The rear steering of a gantry robot moves the front steering through one long push-pull rod, high above the crop. You have the part between the end fittings; these are ours and will be made to suit yours.

The ball joints' centres are 3,217 mm apart when the wheels point straight ahead. Each fitting's shoulder lies 38 mm from its ball's centre, toward the middle. The levers' upper faces are 15 mm below the rod's axis, so stay under 29 mm in diameter.

The rod pushes as often as it pulls. In normal steering it carries about 300 N, and up to 1,000 N when a wheel jams. Nothing supports it between its ends. It hangs in sun and rain. Ten a year.

A thin rod of this length fails by buckling, long before the steel is stressed. So I choose the section for stiffness.

Pipe of 26.9 × 2.6 mm has 14,800 mm⁴. Between the ball joints it buckles at π² × 210,000 × 14,800 / 3,217² = 2,960 N, three times the load with a jammed wheel. The next smaller pipe, 21.3 × 2.6, would buckle at about 1,360 N. With the sag of its own weight that is too close to 1,000 N. The next larger one, 33.7 mm, is over the diameter allowed.

Stiffness is the same for every steel, so ordinary S235 does, and it takes the weld of the end fittings.

The length is 3,217 less 38 mm at each end, or 3,141 mm. The rod is sawn square and has no holes. It is painted together with its fittings, so the welds are covered too.

CAD program (CadQuery, mm):

```python
"""Long rod."""

from math import hypot
import cadquery as cq

WHEELBASE = 3200
SIDE_LEVER_L = 165
ROD_D, ROD_WALL = 26.9, 2.6
INSERT_AT = 32
INSERT_COLLAR = 6
LONG_ROD = hypot(WHEELBASE, 2 * SIDE_LEVER_L)

between_eyes = LONG_ROD

result = (
    cq.Workplane("XY")
    .circle(ROD_D / 2)
    .circle(ROD_D / 2 - ROD_WALL)
    .extrude(between_eyes - 2 * (INSERT_AT + INSERT_COLLAR))
)
```
